Cables run through the middle of a robot's forearm joint, inside a hollow shaft that spins at up to 6,000 rpm. They need a still lining. One per arm, 300 a year.

Datum: the floor of the seat of the shaft's rear bearing, with distances positive toward the shaft. The shaft has a 19 mm bore and runs from 0.3 to 76. Behind the datum, the forearm has a seat for our part, 33 mm in diameter and 7.4 deep, reached from the bearing's side before that is fitted. The part stays there for life and turns with the forearm.

Five 4 mm leads and a thin earth wire pass through it and twist as the joint turns. While threading, a round plug of 9.5 mm must pass beside four of the leads. The lining must not touch the shaft, and the leads must not touch the shaft's far end.

The plug and four leads just fit in a 15 mm bore. With a 1 mm wall the tube is 17 mm outside, which leaves 1 mm all round to the spinning shaft.

It is held at one end only, so it has to stand straight. A flange 7 mm thick is pressed into the seat, with 0.04 mm of interference. For the tube to touch the shaft's far end, 80 mm away, the flange would have to tilt by about 0.09 mm over its thickness. The flange stops 0.4 mm below the floor of the bearing's seat, so it can't touch the bearing.

The tube ends at 81.5, 5.5 mm beyond the shaft, so the leads bend clear of the turning edge. The mouth in the flange is chamfered inside for the jackets. At the far end, an inner chamfer of 0.7 mm and an outer one of 0.3 mm would use up the 1 mm wall and meet in a sharp edge, which can cut a jacket. That end is fully round instead, with a radius of 0.5 mm.

I turn tube and flange in one piece from 6061-T6 bar, which avoids a joint in the thin wall.

The part in FreeCAD (millimetres):

```python
"""J4 cable tube."""

import FreeCAD as App
import Part
from FreeCAD import Vector

FOREARM = 290
SIZE_17_LENGTH = 32.5
B6805 = (25, 37, 7)  # bore, d, width
TUBE_FLANGE, SHOULDER = {1: 2, 4: 7}, 2  # the cable tubes' pressed flanges; the shoulders behind the bearings
GRIP = 0.02
J4_FACE = 75
J4_TUBE = (17, 15)
J4_TUBE_END = 33

J4_RING = J4_FACE + SIZE_17_LENGTH - FOREARM


def tube_profile(tube, bearing, flange, length):
    """z = 0 is the floor of the rear bearing's seat. The flange is pressed onto the floor of its own seat behind that."""
    r, bore, rim, back = tube[0] / 2, tube[1] / 2, bearing[1] / 2 - SHOULDER + GRIP, -flange - 0.4
    shoulder = length - (r - bore) / 2  # the far end is fully round from here on, so that no edge cuts the leads
    return ([Vector(rim - 0.3, 0, back), Vector(rim, 0, back + 0.3), Vector(rim, 0, -0.4), Vector(r, 0, -0.4), Vector(r, 0, shoulder)],
            [Vector(bore, 0, shoulder), Vector(bore, 0, back + 1), Vector(bore + 1, 0, back)],
            Vector((r + bore) / 2, 0, length))  # the crest of the round


J4_TUBE_PROFILE = tube_profile(J4_TUBE, B6805, TUBE_FLANGE[4], J4_RING + FOREARM + B6805[2] - J4_TUBE_END)
outer, inner, crest = J4_TUBE_PROFILE

sides = Part.makePolygon(inner + outer)
end = Part.Arc(outer[-1], crest, inner[0]).toShape()
profile = Part.Face(Part.Wire(sides.Edges + [end]))

result = profile.revolve(Vector(0, 0, 0), Vector(0, 0, 1), 360)
Part.show(result)
```
